Under each head of a piston pump, one part has to hold the inlet check valve and lead buffer up to it from a distributor, which must pull off downwards without tools on this part. Measured down from the floor of the head's M10x1 port, the thread runs from 1.6 to 8 mm, where the head ends; a bought cartridge, 6 mm across and 7 mm long with soft end gaskets and a 1.8 mm inlet, must be pressed on the floor, and the distributor starts at 21 mm with an 8 mm bore, 11 mm deep. Suction peaks at 3,000 mm³/s, the 5 MPa above pushes down on the cartridge with 141 N, and the liquids are salty buffers, 1 M sodium hydroxide and 20% ethanol; make it for 2,400 a year.

Everything must be clamped through the cartridge, or its end gaskets won't seal. The pocket is therefore 6.5 mm deep for a 7 mm cartridge, which stands 0.5 mm proud, and the hexagon stops 1.5 mm short of the head. PEEK withstands the liquids and is strong enough for the thread: 141 N on roughly 60 mm² in shear is about 2.4 MPa. I turn pocket and thread in one chucking, so the cartridge is pressed squarely.

The hexagon is 13 mm across flats and 10 mm high, and fits between head and distributor. Below it a 7.9 mm spigot enters the distributor's bore. One O-ring of 1.5 mm cord in a groove 2 mm wide seals it, squeezed to 1.2 mm, so the distributor simply slides on and off.

Suction loss matters, so the passage is 3 mm wide for 21 mm, where the liquid moves at 3,000 / 7.1 = 0.42 m/s. Only the last part is 2 mm, close to the cartridge's inlet of 1.8 mm, so that the gasket round it is backed.

The part in CadQuery (millimetres):

```python
"""Inlet check valve. Holds the inlet cartridge; the distributor slides onto its spigot."""

import math

import cadquery as cq

CARTRIDGE = (6, 7)
POCKET = 6.1
PROUD = 0.5
SPIGOT_SEAL = (8, 11)
SPIGOT_GROOVE = (5.6, -29.5, -27.5)
POINT = 0.3  # a drill's point is 0.3 of its diameter long


def drilled(d, depth, top=0):
    """A blind hole down from top, as (diameter, z) steps."""
    return [(d, top), (d, -depth), (0, -depth - POINT * d)]


SPIGOT = [(7.1, -31.5), (7.9, -30.8), (7.9, -19.5)]
INLET_VALVE = [(15, -19.5), (15, -9.5), (8.4, -9.5), (8.4, -7.5), (10, -7.5), (10, -3.2), (8.6, -2.5), (8.6, -PROUD)]


def turned(steps):
    """Revolves (diameter, z) steps about z."""
    points = [(0, steps[0][1]), *[(d / 2, z) for d, z in steps if d], (0, steps[-1][1])]
    return cq.Workplane("XZ").polyline(points).close().revolve(360, (0, 0, 0), (0, 1, 0))


def grooved(body, d, groove):
    """Cuts an O-ring's groove (root diameter, from, to) in an outside diameter d."""
    ring = (
        cq.Workplane("XY", origin=(0, 0, groove[1]))
        .circle((d + 1) / 2)
        .circle(groove[0] / 2)
        .extrude(groove[2] - groove[1])
    )
    return body.cut(ring)


INLET_HEX = 13
INLET_BORE = (3, 21)

valve = grooved(turned(SPIGOT + INLET_VALVE), SPIGOT_SEAL[0], SPIGOT_GROOVE)
valve = valve.intersect(
    cq.Workplane("XY").polygon(6, INLET_HEX / math.cos(math.pi / 6)).extrude(SPIGOT[0][1])
)
valve = valve.cut(cq.Workplane("XY").circle(POCKET / 2).extrude(-CARTRIDGE[1]))
valve = valve.cut(cq.Workplane("XY").circle(2 / 2).extrude(SPIGOT[0][1]))
valve = valve.cut(
    turned(drilled(*INLET_BORE))
    .rotate((0, 0, 0), (1, 0, 0), 180)
    .translate((0, 0, SPIGOT[0][1]))
)

result = valve
```
